Please design the jaw that stays still on a milling vise. Datum: its front face and the tops of the two rails it sits on. The rails are 146 mm wide overall with a 54 mm gap, and end 52 mm behind the front face.

- A key across the rails, 12 mm wide and standing 4 mm up, is centred 30 mm behind the front face and takes the thrust.
- Two M12 screws come up through the rails, 12 mm behind the front face and 120 mm apart, reaching 13 mm into the jaw.
- A gripping plate is held by two M10 screws, 98 mm apart and 24 mm above the rails, reaching 18 mm in. Users sometimes move it to the rear face.

Thin work may lie across this jaw and the moving one, whose top is 42 mm above the rails. Clamping force is up to 41 kN, as high as 45 mm above the rails. Coolant; 3,000 a year.

Every face here is flat and square, so I mill the jaw from C45 bar and grind it; a casting would save little. It is 52 × 146 × 42 mm. That fills the rails to their end, and its top is level with the other jaw.

The cross slot fits the 12 mm key and is 4.3 mm deep, so the jaw rests on the rails and not on the key. The M12 holes have 16 mm of thread for the screws' 13. Sitting near the front, the screws have 40 mm of lever about the rear edge. With 41 kN at 45 mm height, they share 41 × 45 / 40 = 46 kN.

The plate holes are drilled right through and tapped 20.5 mm deep from both ends, so the plate can go on either face. Top and upright edges have 0.5 mm chamfers.

The part in build123d (millimetres):

```python
"""Fixed jaw."""

from math import radians, tan
from build123d import *

WIDTH = 146
BACK = 150
PLATE_PITCH = 98
PLATE_HOLE_H = 24
FIXED_L = 52
JAW_H = 42
EDGE = 0.5
KEY_X = 128
KEY_W = 12
KEY_H = 8
KEY_TOP_PLAY = 0.3
JAW_BOLT_X = 110
JAW_BOLT_PITCH = 120
TAP_HOLES = {4: (3.3, 8, 11), 6: (5, 14.5, 18), 10: (8.5, 20.5, 25), 12: (10.2, 16, 19)}  # core, thread depth, drilled depth
FIXED_X = BACK - FIXED_L


def level(shape, z):
    return shape.edges().filter_by(lambda e: abs(e.bounding_box().min.Z - z) + abs(e.bounding_box().max.Z - z) < 0.01)


def slope(angle):
    return tan(radians(angle))


def turned(outline, axis=Axis.Z):
    """A solid of revolution from (radius, place along the axis) corners."""
    with BuildPart() as solid:
        with BuildSketch(Plane.XZ):
            Polygon(*[p if axis == Axis.Z else p[::-1] for p in outline], align=None)
        revolve(axis=axis)
    return solid.part


def tapped(d):
    """The room of a blind tapped hole that runs down from its mouth."""
    core, thread, depth = TAP_HOLES[d]
    return turned([(0, 0), (d / 2, 0), (d / 2, -thread), (core / 2, -thread), (core / 2, -depth), (0, -depth - core / 2 * slope(20))])


def plate_holes(length):
    """The places of the plate screws in both faces of a jaw."""
    return [Location((x, side * PLATE_PITCH / 2, PLATE_HOLE_H), (0, turn, 0)) for x, turn in ((0, -90), (length, 90)) for side in (-1, 1)]


with BuildPart() as jaw:
    Box(FIXED_L, WIDTH, JAW_H, align=(Align.MIN, Align.CENTER, Align.MIN))
    chamfer(level(jaw, JAW_H) + jaw.edges().filter_by(Axis.Z), EDGE)
    with Locations((KEY_X - FIXED_X, 0, 0)):
        Box(KEY_W, WIDTH, KEY_H + 2 * KEY_TOP_PLAY, mode=Mode.SUBTRACT)
    with Locations(*[Location((JAW_BOLT_X - FIXED_X, side * JAW_BOLT_PITCH / 2, 0), (180, 0, 0)) for side in (-1, 1)]):
        add(tapped(12), mode=Mode.SUBTRACT)
    # Drilled through and tapped from both ends, so that the plate may go on either face
    with Locations(*plate_holes(FIXED_L)):
        Hole(TAP_HOLES[10][0] / 2)
        add(tapped(10), mode=Mode.SUBTRACT)

result = jaw.part
```
